Oil for a vacuum pump's bearings and cooler is drawn from the bottom of its tank. We need the tube inside the tank that leads from the strainer to the outlet.

The outlet is a horizontal socket in the rear wall, 12.1 mm in bore and 15 mm deep. Measure from the middle of its floor. The strainer hangs on an upright tube end 130 mm forward and 41 mm down. Its neck grips 10 mm of a 12 mm tube, and its base then clears the tank's floor by about 2 mm.

Room is tight on the way. The roof slopes with the casting's draft, from 13 mm above the socket's axis at the open front to 10.5 mm at the socket's mouth. A step in the floor comes to 12 mm below the axis at the socket, and falls to 14 mm at its front edge, 108 mm forward. The running oil level is 14 mm below the axis.

Expect mineral oil at about 95 °C and 4 litres a minute. The tube goes in from the front with the cover off. Annual quantity: 400, one in each tank.

One bend is enough to get from the socket to the strainer, so this is a single piece of 12 x 1.2 mm mild steel tube, about 158 mm long when straight. It stays bare, as it lives in oil.

The 9.6 mm bore has 72 mm², so 4 litres a minute flow at 67,000 mm³/s / 72 mm² = 0.9 m/s.

The tube runs level for 100 mm, with at least 4.5 mm to the roof and 6 mm to the step, and then turns down through a 30 mm radius. Below the bend 11 mm stay straight, just enough for the strainer's 10 mm neck. A radius of 35 mm would leave only 6 mm. The open end lies 27 mm under the running oil level.

The socket itself lies above that level, where a leak would draw in gas, so the plain end fills its full 15 mm and is bonded there. Both ends have a 0.5 mm chamfer outside, to enter socket and strainer easily.

The part in CadQuery (millimetres):

```python
"""Suction tube. Draws the oil from the floor of the sump.
Origin on the socket's axis, 160 mm forward of the socket's floor; y points to the rear wall, z up"""

import cadquery as cq

OIL_TUBE, TUBE_CHAMFER = 12, 0.5
TUBE_WALL, TUBE_BEND = 1.2, 30
PICKUP_Z = 66
PICKUP_Y = (145, 160)
STRAINER_Y = 30
STRAINER_Z = 25

# down into the sump
path = (
    cq.Workplane("YZ")
    .moveTo(PICKUP_Y[1], 0)
    .lineTo(STRAINER_Y + TUBE_BEND, 0)
    .tangentArcPoint((STRAINER_Y, -TUBE_BEND), relative=False)
    .lineTo(STRAINER_Y, STRAINER_Z - PICKUP_Z)
)

tube = (
    cq.Workplane("XZ", origin=(0, PICKUP_Y[1], 0))
    .circle(OIL_TUBE / 2)
    .circle(OIL_TUBE / 2 - TUBE_WALL)
    .sweep(path)
)

ends = tube.faces(">Y or <Z").vals()
result = tube.newObject([end.outerWire().Edges()[0] for end in ends]).chamfer(TUBE_CHAMFER)
```
